- Holds a patient's fingertip against the cloth finger of a powered glove, so that the finger follows when the cloth curls or straightens.
- The cloth finger is 27 mm wide, with 11 mm corner radii at its end. The pocket is sewn to it round that edge.
- Fingertips are up to 60 mm round.
- Measured from the end of the cloth, the last finger joint lies about 32 mm back. It must bend freely.
- The pull is about 2 N when the glove opens the hand.
- Worn on bare skin, often by a hand that can't help itself in.
- 80,000 a year.

A stiff finger has to slide in easily, so the pocket is a shaped cup and not a flat patch. It is 1.5 mm neoprene, stretched hot over a finger-shaped form, cooled on it so that it keeps the shape, and trimmed.

Its outline copies the cloth finger, 27 mm wide with 11 mm corners, so one row of stitches takes in both edges. It is 10.5 mm deep. That leaves 24 x 9 mm inside, and with its rounded lower edges the girth is 60 mm, cloth included.

The pocket is 42 mm long and so reaches past the last joint. There it has a half-moon opening, 14 mm wide and 5 mm long, which lets the joint bend without bunching the cloth. A 7 mm band stays behind the opening and keeps the finger from lifting out. The rim of the opening is turned outward, so no cut edge rubs on the skin.

CAD program (FreeCAD, mm):

```python
"""Fingertip pocket, drawn upside down: its open side lies against the cloth finger at z = 0."""

import math

import FreeCAD as App
import Part
from FreeCAD import Vector

FINGER_W = 27
FINGER_END_R = 11
FINGER_POCKET = (42, 10.5)
POCKET_T, POCKET_ROUND = 1.5, 8
POCKET_BAND, POCKET_EYE = 7, (7, 5)

UP = Vector(0, 0, 1)


def finger_end(length, inset=0):
    """The outline of a finger's cloth, back from its end at y = 0."""
    x = FINGER_W / 2 - inset
    r = FINGER_END_R - inset
    cx, cy = x - r, -inset - r
    d = r * math.sqrt(0.5)
    edges = [
        Part.LineSegment(Vector(-x, -length, 0), Vector(x, -length, 0)),
        Part.LineSegment(Vector(x, -length, 0), Vector(x, cy, 0)),
        Part.Arc(Vector(x, cy, 0), Vector(cx + d, cy + d, 0), Vector(cx, -inset, 0)),
        Part.LineSegment(Vector(cx, -inset, 0), Vector(-cx, -inset, 0)),
        Part.Arc(Vector(-cx, -inset, 0), Vector(-cx - d, cy + d, 0), Vector(-x, cy, 0)),
        Part.LineSegment(Vector(-x, cy, 0), Vector(-x, -length, 0)),
    ]
    return Part.Face(Part.Wire([e.toShape() for e in edges]))


def pocket_form(length, height, inset):
    top = height - inset
    part = finger_end(length, inset).extrude(Vector(0, 0, top))
    # all top edges but the one at the back
    edges = [e for e in part.Edges
             if e.BoundBox.ZMin > top - 0.01 and e.BoundBox.YMax > -length + 0.01]
    return part.makeFillet(POCKET_ROUND - inset, edges)


def pocket_eye(length):
    """The half-moon opening at the last finger joint."""
    a, b = POCKET_EYE
    r = POCKET_T / 2
    y = POCKET_BAND - length

    # ellipse parameter where the corner rounding touches both the ellipse and the straight side
    s = r / b
    for _ in range(50):
        s = r / (b - r * a / math.sqrt(b**2 * (1 - s**2) + a**2 * s**2))
    t = math.asin(s)
    normal = math.atan2(a * math.sin(t), b * math.cos(t))
    cx = a * math.cos(t) - r * math.cos(normal)

    right = Part.Circle(Vector(cx, y + r, 0), UP, r)
    left = Part.Circle(Vector(-cx, y + r, 0), UP, r)
    ellipse = Part.Ellipse(Vector(0, y, 0), a, b)
    edges = [
        Part.LineSegment(Vector(-cx, y, 0), Vector(cx, y, 0)).toShape(),
        right.toShape(-math.pi / 2, normal),
        ellipse.toShape(t, math.pi - t),
        left.toShape(math.pi - normal, 3 * math.pi / 2),
    ]
    return Part.Face(Part.Wire(edges))


def pocket_hollow(length, height):
    """The room for the fingertip, which runs out at the back and, rounded, through the eye."""
    part = pocket_form(length + POCKET_BAND, height, POCKET_T)
    eye = pocket_eye(length).extrude(Vector(0, 0, height + POCKET_T))
    part = part.fuse(eye).removeSplitter()
    # the edges where the eye leaves the room
    y = POCKET_BAND - length
    edges = [e for e in part.Edges
             if e.BoundBox.ZMin > height / 2 and e.BoundBox.ZMax < height
             and e.BoundBox.YMin > y - 1 and e.BoundBox.YMax < y + POCKET_EYE[1] + 1]
    return part.makeFillet(POCKET_T + 0.1, edges)


def pocket(length, height):
    part = pocket_form(length, height, 0)
    # the eye's turned-out rim
    rim = pocket_eye(length).makeOffset2D(POCKET_T).extrude(Vector(0, 0, height - 0.1))
    part = part.fuse(rim).removeSplitter()
    return part.cut(pocket_hollow(length, height)).removeSplitter()


result = pocket(*FINGER_POCKET)
Part.show(result)
```
